This padding lies between the wearer's shin and the hard parts of a powered leg frame, and is put on and taken off with the frame, indoors, every day. The shin under it is taken as a cone, 112 mm across at 135 mm below the knee axis and 90 mm across at 340 mm; outside it, a rigid cuff 54 mm tall is glued on at 265 mm on the leg's outer side, straps 40 and 25 mm wide pass round at 201 and 323 mm, and a separate 60° flap closes the opening from inside, between the legs. These places are for a shank set to 425 mm. It can be set from 405 to 505 mm by steps of 20; the cuff, the lower strap and this padding then move with the ankle, while the upper strap stays 201 mm below the knee axis. The cuff can press with about 196 N when the knee drive gives its 48 N m peak and the shank is set to 405 mm, which puts the cuff 245 mm below the knee axis, and ten pieces are needed a year.

The cuff's 196 N bears on a narrow band of shin, and still does with the pad: 5 mm of foam spreads it only about 5 mm past each edge, from 54 mm to some 64 mm. What the pad takes away is the hard edge. A continuous pad, 240 mm tall, covers the cuff and both straps at every setting of the shank, so neither the cuff's hard edge nor their webbing touches the leg. A pad of 205 mm would do so only up to 465 mm: at 485 and 505 mm its top would come down to 195 and 215 mm below the knee axis, and 14 and 34 mm of the upper strap's width would lie on the leg. So the piece goes 35 mm further up, on the same taper, and at 505 mm its top lies 180 mm below the knee axis, 1 mm above that strap's edge. I go no higher, because the frame has one more strap just below the knee, which ends 98 mm below the knee axis: at 425 mm the pad stops 2 mm short of it. At 405 mm the pad's top 18 mm goes under that strap, which is let out to suit. I ask the flap's designer to make the flap 35 mm taller at the top too, or the gap lies open under the upper strap at 485 and 505 mm.

I use 5 mm cloth-faced foam. That makes the outside 126 mm across at the top and 100 mm at the bottom. The piece is cut flat and shaped over a form, so it follows the shin's taper instead of gaping at the lower edge. Ten a year need no moulded pad.

It goes 356° round the leg. The 4° gap, about 4 mm wide, is enough to open it for dressing, and it faces the other leg, opposite the cuff. The edges are cut square and nearly meet, and the flap inside bridges them, so skin can't be pinched in the gap; along the top 35 mm that holds only once the flap is made taller too.

The part in build123d (millimetres):

```python
"""Shin wrap."""

from build123d import *

WRAP_T = 5
WRAP_GAP = 4
SHIN_WRAP = ((-97, 0), (-100, 62.88), (-340, 50))  # its top still covers the upper strap with the shank set to 505


def wrap_section(wrap, under, thick):
    """A cone of cloth, `under` below the wrap's surface, with square-cut edges."""
    _, (top, wide), (bottom, narrow) = wrap
    inward = Vector(bottom - top, wide - narrow).normalized()
    return [(r + inward.X * deep, z + inward.Y * deep) for r, z, deep in ((narrow, bottom, under), (wide, top, under), (wide, top, under + thick), (narrow, bottom, under + thick))]


PADDING = (0, WRAP_T, 360 - WRAP_GAP)


def limb_wrap(wrap, under, thick, arc):
    """Its middle lies toward -x."""
    with BuildPart() as piece:
        with BuildSketch(Plane.XZ.rotated((0, 0, 180 - arc / 2))):
            Polygon(*wrap_section(wrap, under, thick), align=None)
        revolve(axis=Axis.Z, revolution_arc=arc)
    return piece.part


result = limb_wrap(SHIN_WRAP, *PADDING)
```
